A lift-out floor panel has a 29.5 mm wood-based core under a 1.5 mm laminate, and needs something bonded beneath it to take the pull when it bends. The worst load is 4,450 N at the middle of an edge that spans about 510 mm, with sag limited to 2.5 mm at 4,000 N. The core's underside measures 594.35 mm square after a saw has sized the bonded panel with a cut that leans 3° inward towards the underside, and that saw must not touch this part. The panel may weigh 15 kg, of which core, laminate and edging take 8.7 kg. Indoors, 200,000 a year.

Steel is the obvious tension skin: it is about seventy times as stiff as the core. The moment is 4,450 x 0.51 / 4 = 567 N m. With a lever of about 22 mm the skin pulls 26 kN, and if 250 mm of width works, 1 mm of steel sees 103 MPa. Half a millimetre would see about twice that, more than I would count on from soft coil. One millimetre weighs 2.8 kg, which the panel can afford.

I use galvanised DX51D, which needs no further finish. It is a plain square of 593.35 mm, sheared from coil slit to that width, so there is no scrap at the sides.

The size leaves 0.5 mm on each side between the steel's top face and the saw's path. The cut leans inward, so 0.45 mm of that is left at the steel's lower edge. With 0.1 mm at the top face, only 0.05 mm would be left below. The cut is set from the steel's own edges, yet a slit edge may bow by more than that over 593 mm, before its burr and the blade's wobble are counted, and the blade could hit steel. The edging's hot melt fills the step.

CAD program (CadQuery, mm):

```python
"""Backing."""

from math import radians, tan
import cadquery as cq

GRID = 600
PANEL_SIDE = GRID - 0.2  # over the edge strips; leaves a joint to the next panel
COVERING_T = 1.5
CORE_T = 29.5
BACKING_T = 1  # takes the pull of the rated load at an edge
BACKING_SET = 0.5  # the sizing cut is set from the steel's edges and passes them by this at the steel's top face; hot melt fills the step
EDGE_T, GLUE_T = 1, 0.1
EDGE_LEAN = 3  # degrees, so that the panel lifts clear of its neighbours
LEAN = tan(radians(EDGE_LEAN))
COVERING_SIDE = PANEL_SIDE - 2 * (EDGE_T + GLUE_T)
CORE_SIDE = COVERING_SIDE - 2 * COVERING_T * LEAN
BACKING_SIDE = CORE_SIDE - 2 * (CORE_T * LEAN + BACKING_SET)

backing = cq.Workplane("XY").box(BACKING_SIDE, BACKING_SIDE, BACKING_T, centered=(True, True, False))

result = backing
```
